A slide on a large milling machine carries an inductive overtravel switch, and this part is the target that trips it. The switch has a face 40 mm long and 36 mm wide, senses steel up to 15 mm away, and passes 23 mm above the flat casting on which the target sits. The leading edge of its face meets the target's edge at the end of the working travel, and it must trip within the next 25 mm. From the end of the working travel the slide can run on by 120 mm, into its buffers, and the signal, once given, must last all that way. Chips and cutting fluid get everywhere. The target bears no load beyond its own weight. We need 32 a year.

The switch needs steel within 15 mm, but the casting lies 23 mm below it. A 15 mm thick block of mild steel closes the gap to 8 mm.

Length follows from the overrun. Switch face and block together measure 40 + 104 = 144 mm, so after 120 mm of travel they still overlap by 24 mm. At this gap the switch needs about half its face covered: it trips some 20 mm past the end of the working travel, and the last 24 mm still hold it. The width matches the switch's 36 mm.

Two M6 screws, 86 mm apart, hold it. Their low button heads stand 3.3 mm proud and leave 4.7 mm under the switch, so they need no counterbores. The outline is laser-cut with 4 mm corners, and the holes are drilled in a jig. The steel is blackened.

CAD program (CadQuery, mm):

```python
"""Trip dog."""

import cadquery as cq

CLEAR = {6: 6.6}

PAD_H = 15
SENSOR_FOOT = (104, 36, 10)
DOG = (*SENSOR_FOOT[:2], PAD_H)

size = DOG
holes = [(-43, 0), (43, 0)]
corner = 4

plate = (
    cq.Workplane("XY")
    .box(*size, centered=(True, True, False))
    .edges("|Z")
    .fillet(corner)
    .faces(">Z")
    .workplane(origin=(0, 0, PAD_H))
    .pushPoints(holes)
    .hole(CLEAR[6])
)

result = plate
```
